Two feet level each port of a wafer pod opener. This part is one foot: it passes the port's weight from the drive housing to a jack screw, and ties the port to a fixed sill. Heights run from the sill's underside, depths forward from the sill's front face.

- Housing: flat underside 54 mm up; its front face is 26 mm forward.
- Jack screw: upright M6 with a hexagon head 10 mm across flats, its top 28 mm up, its axis 7.5 mm forward.
- Sill: 12 mm thick and 50 mm high.
- The foot must follow the jack by at least 1 mm up or down, then be locked to the sill from the front.
- It must also be able to push off the sill, to set the port plumb.
- Worst load: a whole port on one foot, half of 76 kg plus a 9 kg pod.
- 5 to 30 °C, indoors. Yearly need: 600.

The weight should go straight down, so the housing stands on a step directly above the jack screw. The step is 26 mm deep and 46 mm wide, and the jack's axis lies within it. With a whole port on one foot, the jack's head presses with 47 × 9.81 = 461 N on 87 mm², or 5.3 MPa. Milled and anodised 6061-T6 takes that easily.

In front of the housing the block rises 17 mm above the step as a lip 15 mm thick. Two M3 screws through it hold the housing.

An M5 screw locks the foot to the sill. Its slot is 11.5 mm high, which gives just over 3 mm up or down. The head sits 26 mm deep, so an M5 × 25 is long enough in a block 41 mm deep.

Beside it, an M6 set screw in a 12 mm thread bears on the sill and pushes the foot out to set the port plumb. Both screws stand clear of the column above the jack, and both are turned from the front.

CAD program (build123d, mm):

```python
"""Foot block. Z is the height above the sill's underside, and x = 0 is the jack's axis. Y points to the back: the sill's front face is at y = -9."""

import math
from typing import NamedTuple
from build123d import *

BACK = (0, 1, 0)
FRONT = (0, -1, 0)
UP = (0, 0, 1)
ORIGIN, SIDES, CUT = (0, 0, 0), (-1, 1), Mode.SUBTRACT
PLATE_T = 15
PLATE_BOTTOM = 54
HOUSING_T = 35
SILL_T = 12
SILL_Y = PLATE_T - 2 * SILL_T  # the sill's front
FOOT_W = 46
FOOT_DEPTH = 50
FOOT_BOTTOM = 28
FOOT_TOP = 71
FOOT_CHAMFER = 1
FOOT_SPOT_D, FOOT_SPOT_DEPTH, FOOT_SPOT_AT = 26, 1, (7, -FOOT_DEPTH, 43)
LEVELLING, LEVELLING_SEAT = 6, 9  # the travel of the feet in their slots, and the width of the heads' seats
THREAD_PITCH = {2: 0.4, 3: 0.5, 4: 0.7, 5: 0.8, 6: 1, 8: 1.25}
CLEARANCE = {2: 2.4, 3: 3.4, 4: 4.5, 5: 5.5, 6: 6.6, 8: 9}
COUNTERBORE = {2: 4.2, 3: 6, 4: 8, 5: 9.5, 6: 11, 8: 14}
COUNTERSINK = 2.24  # ISO 10642: the head across, in diameters


class Screws(NamedTuple):
    """A pattern of like screws: where their heads bear, the way they point, the length that they pass freely, and how deep the heads are sunk."""
    kind: str
    d: float
    length: float
    seats: list
    way: tuple
    grip: float
    sunk: float = 0

    def at(self, *places):
        """The pattern at each of these places, which are all turned alike."""
        way = (places[0] * Pos(self.way)).position - places[0].position
        return self._replace(seats=[tuple((p * Pos(s)).position) for p in places for s in self.seats], way=tuple(way))

    def seen_from(self, place):
        return self.at(place.inverse())

    def mouths(self):
        return [Vector(s) + Vector(self.way) * self.grip for s in self.seats]


def facing(at, way, across=None):
    """A place at a point, its z along way."""
    return Plane(origin=at, x_dir=across, z_dir=way).location


FOOT_SILL_SCREW = Screws("Cap", 5, 25, [(10, SILL_Y - 15, 41)], BACK, 15, FOOT_DEPTH + SILL_Y - 15)
FOOT_TILT_SCREW = Screws("Set", 6, 12, [(-16, SILL_Y - 12, 43)], BACK, 0)
FOOT_HOUSING_SCREWS = Screws("Cap", 3, 12, [(s * 16.5, -HOUSING_T - 6, 63) for s in SIDES], BACK, 6, 9)


def block(x, y, z, mode=Mode.ADD):
    """A box between two values of each coordinate."""
    with Locations((sum(x) / 2, sum(y) / 2, sum(z) / 2)):
        Box(abs(x[1] - x[0]), abs(y[1] - y[0]), abs(z[1] - z[0]), mode=mode)


def rounds(d, length, points=(ORIGIN,), way=UP, mode=Mode.ADD):
    with Locations(*[facing(p, way) for p in points]):
        Cylinder(d / 2, length, align=(Align.CENTER, Align.CENTER, Align.MIN), mode=mode)


def drill(d, depth, points=(ORIGIN,), way=UP):
    rounds(d, depth, points, way, CUT)


def countersink(d, depth, points, way):
    with Locations(*[facing(p, way) for p in points]):
        Cone(d / 2 + depth, d / 2, depth, align=(Align.CENTER, Align.CENTER, Align.MIN), mode=CUT)


def panel(w, h, r, *centres):
    """A sketch of round-cornered rectangles."""
    with BuildSketch() as sketch:
        with Locations(*centres or [(0, 0)]):
            RectangleRounded(w, h, r)
    return sketch.sketch


def slots(w, h, *centres):
    with BuildSketch() as sketch:
        with Locations(*centres or [(0, 0)]):
            SlotOverall(max(w, h), min(w, h), rotation=90 * (h > w))
    return sketch.sketch


def along_y(sketch, y0, y1, mode=Mode.ADD):
    """Extrudes a sketch in (x, z)."""
    extrude(Plane.XZ.offset(-min(y0, y1)) * sketch, abs(y1 - y0), dir=BACK, mode=mode)


def clear(screws):
    """Clearance holes, with their counterbores or countersinks."""
    drill(CLEARANCE[screws.d], screws.grip, screws.seats, screws.way)
    if screws.sunk:
        drill(COUNTERBORE[screws.d], screws.sunk, screws.seats, -Vector(screws.way))
    if screws.kind == "Countersunk":
        countersink(screws.d, (COUNTERSINK - 1) * screws.d / 2, screws.seats, screws.way)


def thread_depth(screws):
    return math.ceil(2 * (screws.length - screws.grip + 1.5 * THREAD_PITCH[screws.d])) / 2


def tap(screws, through=0):
    """Tapped holes: through a wall of that thickness, or blind with the drill's run-out below the thread."""
    drill(screws.d, through or thread_depth(screws), screws.mouths(), screws.way)
    if not through:
        pitch = THREAD_PITCH[screws.d]
        drill(screws.d - pitch, thread_depth(screws) + 1.5 * pitch, screws.mouths(), screws.way)


def clear_slots(screws):
    """Upright counterbored slots for screws that point to the back."""
    y, centres = screws.seats[0][1], [(x, z) for x, _, z in screws.seats]
    along_y(slots(CLEARANCE[screws.d], CLEARANCE[screws.d] + LEVELLING, *centres), y, y + screws.grip, CUT)
    along_y(slots(LEVELLING_SEAT, LEVELLING_SEAT + LEVELLING, *centres), y - screws.sunk, y, CUT)


with BuildPart() as part:
    along_y(panel(FOOT_W, FOOT_TOP - FOOT_BOTTOM, 2, (0, (FOOT_TOP + FOOT_BOTTOM) / 2)), -FOOT_DEPTH, SILL_Y)
    chamfer(part.faces().sort_by(Axis.Y)[0].edges(), FOOT_CHAMFER)
    block((-FOOT_W, FOOT_W), (-HOUSING_T, 0), (PLATE_BOTTOM, FOOT_TOP), CUT)
    drill(FOOT_SPOT_D, FOOT_SPOT_DEPTH, [FOOT_SPOT_AT], BACK)
    clear(FOOT_HOUSING_SCREWS)
    clear_slots(FOOT_SILL_SCREW)
    tap(FOOT_TILT_SCREW, FOOT_TILT_SCREW.length)
    drill(CLEARANCE[6], FOOT_DEPTH, FOOT_TILT_SCREW.seats, FRONT)

result = part.part
```
